In a 200 V servo motor, something must keep the enamelled wire off the steel of each stator slot. There are 24 slots to a motor, so 72,000 pieces a year.

The slot, measured from the motor's axis:
- it starts at 38.7 mm, 6.56 mm wide, and widens evenly to 8.52 mm at 46.1 mm;
- on the axis side of that, the steel tooth tips leave a mouth only 2.6 mm wide;
- a round floor of 4.3 mm radius ends it at 51 mm;
- its area is about 90 mm² and the steel stack is 110 mm long.

Other needs:
- 39 turns of 1.12 mm wire are laid in from the axis side; copper takes 38 mm² and should have about twice that room;
- a separate closing strip slides in afterwards, inside this piece and behind the tooth tips; it is a U of 0.5 mm sheet with legs 3.5 mm deep, and takes about 6 mm²;
- the wires bend sharply where they leave the stack;
- the winding is varnished and runs hot, up to class F.

The piece has to follow the slot closely and cost little room. A sheet does both: I cut a rectangle of PET laminate with a steel-rule die and fold it hot to the slot's shape. The laminate must be a class F grade, for 155 °C: PET film between polyester fleeces, soaked with resin. Plain PET film is good for only about 130 °C.

At 0.25 mm thick it takes about 7 of the slot's 90 mm². Some 83 mm² remain. The closing strip takes 6 of them, which leaves 77 mm² for 38 mm² of copper, or twice its area. A sheet of twice the thickness would take the same again.

The section is a U, open toward the axis, so the wire can be laid straight in. Its legs run up to the slot's top at 38.7 mm, where the closing strip slides between them and leaves no bare steel at the joint.

It is 116 mm long, so a 3 mm cuff stands out at each end of the stack. Without the cuffs, the wires would bend over the steel's sharp edge.

The model, in build123d:

```python
"""Slot liner."""

import math
from build123d import *

SHEET = 0.5
SHEETS = 220
STACK_L = SHEET * SHEETS
SLOTS = 24
TOOTH_W = 3.6
SLOT_TOP = 38.7
SLOT_FLOOR = 51
LINER_T, CUFF = 0.25, 3


def polar(r, angle):
    return r * math.cos(math.radians(angle)), r * math.sin(math.radians(angle))


SLOT_ANGLE = 360 / SLOTS


def slot_half(x, inset=0):
    """Half the width of the slot that lies along x, between teeth with parallel sides."""
    a = math.radians(SLOT_ANGLE / 2)
    return x * math.tan(a) - (TOOTH_W / 2 + inset) / math.cos(a)


SLOT_MIDDLE = (SLOT_FLOOR + TOOTH_W / 2) / (1 + math.sin(math.radians(SLOT_ANGLE / 2)))  # of its round floor


def slot_room(top, inset=0):
    r = SLOT_FLOOR - inset - SLOT_MIDDLE
    u, v = polar(r, 90 + SLOT_ANGLE / 2)
    with BuildSketch() as room:
        with BuildLine():
            Polyline((SLOT_MIDDLE + u, v), (top, slot_half(top, inset)), (top, -slot_half(top, inset)), (SLOT_MIDDLE + u, -v))
            ThreePointArc((SLOT_MIDDLE + u, -v), (SLOT_MIDDLE + r, 0), (SLOT_MIDDLE + u, v))
        make_face()
    return room.face()


with BuildPart() as liner:
    with BuildSketch():
        add(slot_room(SLOT_TOP))
        add(slot_room(SLOT_TOP - 1, LINER_T), mode=Mode.SUBTRACT)
    extrude(amount=STACK_L / 2 + CUFF, both=True)

result = liner.part
```
